A small rover's drive has an overload clutch between a plastic gear and its steel shaft. The gear is 5 mm thick and has six 6.1 mm through holes on a 13 mm radius. A friction element in each hole must rub on steel faces at both ends.

Take the fixed steel face as zero: the gear lies from 0.7 to 5.7 mm. The other face is sprung toward the first with 54 N in all, and can follow 1 mm of wear. It must never touch the gear.

The clutch should slip at about 0.42 N m, run dry, and stand the heat of slipping for a few seconds. Thirty elements a year.

The gear must feel neither clamp nor rubbing, so the element is a plain peg that floats in its hole and stands proud at both ends.

Length follows from the stack: 5.7 mm to the gear's far side, 1 mm to wear away and 0.3 mm still clear at the end, so 7 mm. The diameter is 6 mm, which slides in the 6.1 hole.

With a friction of 0.3 on two faces, 2 x 0.3 x 54 N x 13 mm gives 0.42 N m. Each peg carries 9 N on a face of 23 mm², or 0.4 MPa, so wear should be slow. In the gear's hole it pushes with only 5.4 N.

Phenolic laminate chars rather than melts, which a thermoplastic peg would do against hot steel. It is turned from rod and parted to length, with 0.3 mm chamfers so the edges neither chip nor catch in the hole.

CAD program (CadQuery, mm):

```python
"""Slipper pad. The fixed steel face, the brief's zero, lies at z = 6 here."""

import cadquery as cq

BREAK = 0.3  # chamfer of turned ends
SLIPPER_PAD = (6, (6, 13))

start, (d, end) = SLIPPER_PAD

result = (
    cq.Workplane("XY", origin=(0, 0, start))
    .circle(d / 2)
    .extrude(end - start)
    .faces("<Z or >Z")
    .edges()
    .chamfer(BREAK)
)
```
